Design the side rail of a station robot's base frame; each robot has two, so we need 40 a year. Measure x forward from the rail's middle. Three 40 mm square cross members butt against its inner side at x −225, 75 and 225, and four 40 mm square legs stand under it at x ±265 and ±320, all with an M8 thread in the centre of their ends. Each pair of legs has a castor under it; the rear one runs 16 mm clear of the floor when the robot is empty, and about 6 mm with its payload. A plate on each side carries the drive wheel's pivot and spring, located by two 10 mm ground screws through the rail at x −60 and 20. The wheel's axle is at x −150, and a sill pushes it up with as much as 1.6 kN. A flat lid lies on top, held by an M5 screw at x −240, and a deck post by an M8 screw at x −100. There is 690 mm of length between the end covers.

The rail has to join cross members, legs, pivot plates, lid and deck post without a welding jig, so I use 40 × 40 mm slotted aluminium profile, sawn to 680 mm. The top slot takes sliding nuts for the post and the lid.

The 1.6 kN acts at x −150. Castors can't hold the rail down against it; only the weight that the rail carries, and its inertia, do. I take the worst spread, with all of that at the leg pairs, 585 mm apart, which puts 1.21 kN at the rear pair. That bends the rail most at the screw at x −60: 1.21 kN × 0.2325 m = 281 N·m. With a section modulus of about 7,000 mm³ that is 40 MPa, low for 6063-T6.

Cross members and legs get 9 mm clearance holes. The two pivot-plate holes are reamed to 10 mm, because they set where the wheel runs.

The leg screws are sunk from above in 17 mm counterbores, 13 mm deep. The slot is 12.2 mm deep, so the washers seat on the solid core and not on the slot's thin lips. Washer and head take 9.6 mm, which leaves them 3.4 mm under the lid.

CAD program (build123d, mm):

```python
"""Rail."""

from build123d import *

PROFILE, SLOT, LIP, SLOT_W, SLOT_DEEP, CORE = 40, 8.2, 4.5, 20, 12.2, 6.8
RAIL_L = 680
CROSS_X = 225
MIDDLE_X = 75
SINK_D = 17
SINK = 13
LEG_PAIR = (265, 320)  # two legs over each castor take a sill's blow as a couple
CHEEK_BOLTS_X = (-60, 20)
FITTED_D = 10
ACROSS = Plane((0, 0, 0), (0, 0, 1), (0, 1, 0))  # along +y; points on it are (z, x)
LEGS_X = [s * x for s in (1, -1) for x in LEG_PAIR]


def outline(points, plane=Plane.XY):
    with BuildSketch(plane) as sketch:
        with BuildLine():
            Polyline(*points, close=True)
        make_face()
    return sketch.sketch


def boss(d, low, high, at=((0, 0),), on=Plane.XY, mode=Mode.ADD):
    with Locations(*[on.location * Pos(x, y, (low + high) / 2) for x, y in at]):
        Cylinder(d / 2, high - low, mode=mode)


def bore(d, low, high, at=((0, 0),), on=Plane.XY):
    boss(d, low, high, at, on, Mode.SUBTRACT)


def span(size, middle=0):
    return middle - size / 2, middle + size / 2


def profile_outline():
    half, side = PROFILE / 2, []
    floor, lip = half - SLOT_DEEP, half - LIP
    groove = [(SLOT / 2, half), (SLOT / 2, lip), (SLOT_W / 2, lip), (SLOT_W / 2, lip - 2.5), (floor - 3, floor)]
    for x, y in [(half - 2, half), *groove, *[(-x, y) for x, y in groove[::-1]], (2 - half, half)]:
        side.append(Vector(x, y))
    return [tuple(p.rotate(Axis.Z, a))[:2] for a in (0, 90, 180, 270) for p in side]


def profile(length):
    """Along x, with a plain bore through its core."""
    with BuildPart() as bar:
        extrude(outline(profile_outline(), Plane.YZ), length / 2, both=True)
        bore(CORE, *span(length), on=Plane.YZ)
    return bar.part


with BuildPart() as rail:
    add(profile(RAIL_L))
    bore(9, *span(PROFILE), [(0, x) for x in (-CROSS_X, MIDDLE_X, CROSS_X)], ACROSS)
    bore(FITTED_D, *span(PROFILE), [(0, x) for x in CHEEK_BOLTS_X], ACROSS)
    bore(9, *span(PROFILE), [(x, 0) for x in LEGS_X])
    bore(SINK_D, PROFILE / 2 - SINK, PROFILE / 2, [(x, 0) for x in LEGS_X])

result = rail.part
```
